Inside a toy drone one part has to carry the electronics and keep the battery in place. Datum: body centre at the shell joint, z up, tail toward +y.

The part rests at z -9 on four bosses at (±21, ±11), between round body posts of 5.5 mm at (±24.7, ±24.7). Under the tail two body ribs carry it at the same height, each with a locating tab of 1.2 x 1.8 mm at (±8.6, 44) that rises 1.5 mm above z -9. The flight board, 47 x 44 mm, has its holes over the bosses and its underside at z -5.5; long screws pass through both. Below, a 25 x 43 x 10 mm battery centred at (4.1, 17.3) is pushed up from underneath by a child. Its door, when shut, has its inner face at z -20.1 and ends at y 41. The door's 1.8 mm hinge pins, at y -4.5, z -19, lie in slots open at the top and must not escape.

A battery socket, 7 mm wide and 9 mm long, lies at x -13.5, y 21.5 to 30.5, z -19.8 to -15.8. Its two 1.8 mm silicone leads loop up behind it and run forward under the part to the flight board, where they are soldered. A slide switch, 8.6 x 3.6 x 3.6 mm, sits at (0, 46.8, -1.4).

One flat plate between board and battery can do all of this, with posts going up and fingers going down. It is injection moulded in ABS, 0.9 mm thick, and everything on it draws straight up or down.

Four 2.6 mm standoffs lift the board to z -5.5, and four eyes slip over the body posts. Ramped stops underneath form a pocket 0.6 mm clear of the battery on every side, so a child can push it in without aiming. The two rear stops run on down to z -20.1, where the door shuts against them.

Two slim fingers end 0.1 mm above the hinge pins and keep them in their slots. Two ramped clips grip the battery socket, and a narrower pair ahead of them pinches its leads. Their gap is 3.5 mm for 3.6 mm of soft lead, which alone would let them slip, so a drop of silicone glue there keeps a tug from the solder. At the tail, two slots fit over the body's tabs, and small ribs cradle the switch. A notch in the rear corner leaves room for the leads to loop.

The part in CadQuery (millimetres):

```python
"""Board tray."""

import math
import cadquery as cq

WALL = 0.9
FINE_DRAFT = 0.6  # bosses, ribs and bores
PLAY = 0.2
TAIL = 50
BELLY = -21
BELLY_FLOOR = BELLY + WALL
CELL_LEAD_D = 1.8
SCREW_CLEAR = 1.9
POST_D, BOSS_D = 5.2, 3.8
CENTRE_POST_S, CENTRE_POST_TOP = 35, 7
RAMP = (0.7, 1.6)  # lead-in of tabs, stops and hooks: across, along
CELL, CELL_X, CELL_Y = (25, 43, 10), 4.1, 17.3  # 102540 pouch at its longest, with its protection board and tape
CELL_PLAY = 0.6
CELL_PAD_FITTED = 1.1
CELL_FRONT_STOP, CELL_REAR_STOP = (CELL_Y + way * (CELL[1] / 2 + CELL_PLAY) for way in (-1, 1))
BAY_X = 18.6
DOOR_END = 41
DOOR_GAP = 0.2
HINGE_Y = -4.5
HINGE_Z = -19
HINGE_PIN_D = 1.8
CELL_SOCKET = (7, 4, 9)
CHANNEL_X = -13.5
CELL_SOCKET_Y = 30.5
CELL_SOCKET_Z = -17.8
CLIP_LONG, CLIP_TIGHT, PINCH_Y, PINCH_HIGH = 5, 0.04, -7, 3  # the pinch takes the pigtail's pull off its solder pads
LOOP_NOTCH_Y = 29
TRAY_Z, TRAY_REAR, STANDOFF = BELLY_FLOOR + CELL_PAD_FITTED + CELL[2], TAIL - 3.5, 2.6
TRAY_RAIL, TRAY_TAIL, TRAY_FRONT, EYE_HIGH = 4, 22, -9, 2
TRAY_WINDOWS = ((22, 18, 6), (21, 17, 28.5))  # over the cell: width, length, y
TAIL_RIB_X, TAIL_TAB_Y, TAIL_TAB = 8.6, TAIL - 6, (1.2, 1.8, 1.5)
CELL_STOP, CELL_STOP_X, SIDE_STOP_Y, DOOR_STOP_X, SWITCH_BED_X = (4, 1.2, 6), 7, 7, 7.8, 2.4
BOARD_HOLE = (BAY_X + 2.4, 11)
BOARD_Z = TRAY_Z + WALL + STANDOFF
SWITCH = (8.6, 3.6, 3.6)
SWITCH_Y = TAIL - 3.2
SWITCH_Z = -1.4


def tan(degrees):
    return math.tan(math.radians(degrees))


def plate(width, length, radius, x, y):
    """A piece of the tray's floor, or a window in it, with rounded corners."""
    return (
        cq.Workplane("XY")
        .box(width, length, WALL, centered=(True, True, False))
        .edges("|Z")
        .fillet(radius)
        .translate((x, y, TRAY_Z))
    )


def cones(d, z0, z1, points):
    """Round features, d across at z0, that narrow toward z1 by their draft."""
    return cq.Workplane("XY", origin=(0, 0, z0)).pushPoints(points).circle(d / 2).extrude(z1 - z0, taper=FINE_DRAFT)


def block(width, length, z0, z1, x, y, draft=FINE_DRAFT):
    """A rib, pad or pocket, width x length at z0, that narrows toward z1 by its draft."""
    plane = cq.Plane((x, y, z0), (1, 0, 0), (0, 0, z1 - z0))
    return cq.Workplane(plane).rect(width, length).extrude(abs(z1 - z0), taper=draft)


def ramped(width, thick, z0, z1, x, y, turn=0):
    """A tab, stop or hook from its root at z0 to its tip at z1. Its +y face lies at y = 0 and leans back at the tip as a lead-in.
    It is then turned about z and moved to x, y."""
    knee = z1 - math.copysign(RAMP[1], z1 - z0)
    sections = []
    for z, back in ((z0, 0), (knee, 0), (z1, RAMP[0])):
        draft = 2 * (z - knee) / math.copysign(1, z0 - z1) * tan(FINE_DRAFT)
        section = cq.Workplane("XY", origin=(0, -(thick + back) / 2, z)).rect(width + draft, thick + draft - back)
        sections.append(section.val())
    solid = cq.Solid.makeLoft(sections, True)
    return cq.Workplane(obj=solid).rotate((0, 0, 0), (0, 0, 1), turn).translate((x, y, 0))


def four(x, y):
    return [(i * x, j * y) for i in (-1, 1) for j in (-1, 1)]


top, eye = TRAY_Z + WALL, CENTRE_POST_S / math.sqrt(2)
eye_hole = POST_D + 2 * (CENTRE_POST_TOP - TRAY_Z) * tan(FINE_DRAFT) + 0.2
(hole_x, hole_y), (stop_wide, stop_thick, stop_high) = BOARD_HOLE, CELL_STOP
bed = SWITCH_Z - SWITCH[2] / 2

tray = plate(2 * hole_x + TRAY_RAIL, 2 * hole_y + TRAY_RAIL, 2, 0, 0)
for width, rear in ((2 * BAY_X - 2 * DOOR_GAP, DOOR_END + 0.5), (TRAY_TAIL, TRAY_REAR)):
    tray = tray.union(plate(width, rear, 2, 0, rear / 2))
for i, j in four(1, 1):
    arm = (
        cq.Workplane("XY")
        .box(math.hypot(eye - hole_x, eye - hole_y), TRAY_RAIL - 1, WALL, centered=(True, True, False))
        .rotate((0, 0, 0), (0, 0, 1), math.degrees(math.atan2(j * (eye - hole_y), i * (eye - hole_x))))
        .translate((i * (hole_x + eye) / 2, j * (hole_y + eye) / 2, TRAY_Z))
    )
    tray = tray.union(arm)
# lets the pigtail down
tray = tray.cut(plate(2 * hole_x - 2 * TRAY_RAIL, hole_y, 2, 0, TRAY_FRONT - hole_y / 2))
# room for the pigtail's loop
tray = tray.cut(plate(BAY_X, TRAY_REAR, 1, -TRAY_TAIL / 2 - BAY_X / 2, LOOP_NOTCH_Y + TRAY_REAR / 2))
for width, length, y in TRAY_WINDOWS:
    tray = tray.cut(plate(width, length, 2, CELL_X, y))

tray = (
    tray.union(cones(eye_hole + 2 * WALL, TRAY_Z, TRAY_Z + EYE_HIGH, four(eye, eye)))
    .union(cones(BOSS_D, top, BOARD_Z, four(hole_x, hole_y)))
    .copyWorkplane(cq.Workplane("XY"))
    .pushPoints(four(eye, eye))
    .hole(eye_hole)
    .copyWorkplane(cq.Workplane("XY"))
    .pushPoints(four(hole_x, hole_y))
    .hole(SCREW_CLEAR)
)

for side in (-1, 1):
    features = (
        # keeps the door's pin in its slot
        block(1.1, HINGE_PIN_D, TRAY_Z, HINGE_Z + HINGE_PIN_D / 2 + DOOR_GAP / 2, side * (BAY_X + 0.6), HINGE_Y),
        # stops of the cell
        ramped(stop_wide, stop_thick, TRAY_Z, TRAY_Z - stop_high, CELL_X + side * CELL_STOP_X, CELL_FRONT_STOP),
        ramped(2 * stop_wide, stop_thick, TRAY_Z, TRAY_Z - stop_high,
               CELL_X + side * (CELL[0] / 2 + CELL_PLAY), SIDE_STOP_Y, side * 90),
        # the door shuts against these
        ramped(stop_wide, DOOR_END - CELL_REAR_STOP - 0.1, TRAY_Z, BELLY_FLOOR, side * DOOR_STOP_X, CELL_REAR_STOP, 180),
        # cradle of the battery socket
        ramped(CLIP_LONG, 1, TRAY_Z, CELL_SOCKET_Z - 0.8,
               CHANNEL_X + side * (CELL_SOCKET[0] / 2 - CLIP_TIGHT), CELL_SOCKET_Y - CELL_SOCKET[2] / 2, side * 90),
        # pinches the pigtail, with a drop of glue
        ramped(3, stop_thick, TRAY_Z, TRAY_Z - PINCH_HIGH - RAMP[1],
               CHANNEL_X + side * (CELL_LEAD_D - 0.05), PINCH_Y, side * 90),
    )
    for feature in features:
        tray = tray.union(feature)
    tray = tray.cut(block(TAIL_TAB[0] + PLAY, TAIL_TAB[1] + 2 * PLAY, TRAY_Z, top, side * TAIL_RIB_X, TAIL_TAB_Y, 0))
    # cradle of the switch
    tray = tray.union(block(1.1, 2.6, top, SWITCH_Z + 1, side * (SWITCH[0] / 2 + 0.65), TRAY_REAR - 1.3))
    tray = tray.union(block(1, 2.4, top, bed, side * SWITCH_BED_X, TRAY_REAR - 1.2))
tray = tray.union(block(2 * SWITCH_BED_X, 1.1, top, bed + 0.9, 0, SWITCH_Y - SWITCH[1] / 2 - 0.6))

result = tray
```
